A leg brace is set to its wearer's length by sliding two flat bars along each other. Both are 18 mm wide and 5 mm thick, with holes of 4.5 mm at 16 mm pitch. Two stainless M4 x 14 button screws go in from the outside, two pitches (32 mm) apart. We need the piece behind the bars that they pull against.

It sits on the leg's side, where only an 18 mm wide strip is free, and the screws' ends must not stand out toward the calf. The orthotist fits it blind with one hand while turning the screws with the other, so it must not need holding by a spanner.

The joint's 30 N m passes between the bars through the screws as 940 N each across the shank; this piece only draws the bars together. Sweat reaches it. 240 a year.

One strip with two tapped holes replaces two loose nuts: each screw keeps the strip from turning while the other is tightened.

The screws fix the thickness. Of their 14 mm, the two bars use 10, so a 4 mm plate takes the rest and the ends finish flush. That is also one diameter of M4 thread, enough to draw the bars up.

The outline is a slot shape, 12 mm wide and 44 mm long, with a full round about each hole. It stays 3 mm inside the bars' edges on both sides, and its ends have no corners. A square laser-cut rim toward the calf could scratch the leg, so the rim is rounded by 0.5 mm. Both faces have this rounding, because a plate that is fitted blind can go in either way round. Round each thread there are 4 mm of metal, and 3.5 mm at the faces.

Stainless 304 stands sweat, and its thread can be undone at every refitting if it is never run dry: stainless screws gall in it and may seize. They go in with fresh medium thread locker each time, which smooths their way in and then keeps them from working loose. The blank is laser cut from 4 mm sheet, and the holes are drilled and tapped afterwards, because a lasered edge makes a poor thread. The rims are rounded on an abrasive belt.

CAD program (CadQuery, mm):

```python
"""Lap plate."""

import cadquery as cq

HOLE_PITCH = 16
FIRST_HOLE = -176
SHANK_HOLES = [FIRST_HOLE - k * HOLE_PITCH for k in range(5)]
LAP_SCREWS = SHANK_HOLES[2::2]
LAP_PLATE_W, LAP_PLATE_T = 12, 4
RIM_R = 0.5  # on both faces, as either may lie toward the calf

span = LAP_SCREWS[0] - LAP_SCREWS[1]
plate = (
    cq.Workplane("XY")
    .slot2D(span + LAP_PLATE_W, LAP_PLATE_W, 90)
    .extrude(LAP_PLATE_T)
    .faces("|Z")
    .edges()
    .fillet(RIM_R)
    .faces(">Z")
    .workplane(origin=(0, 0, 0))
    .rarray(1, span, 1, 2)
    .hole(4)  # M4
)

result = plate
```
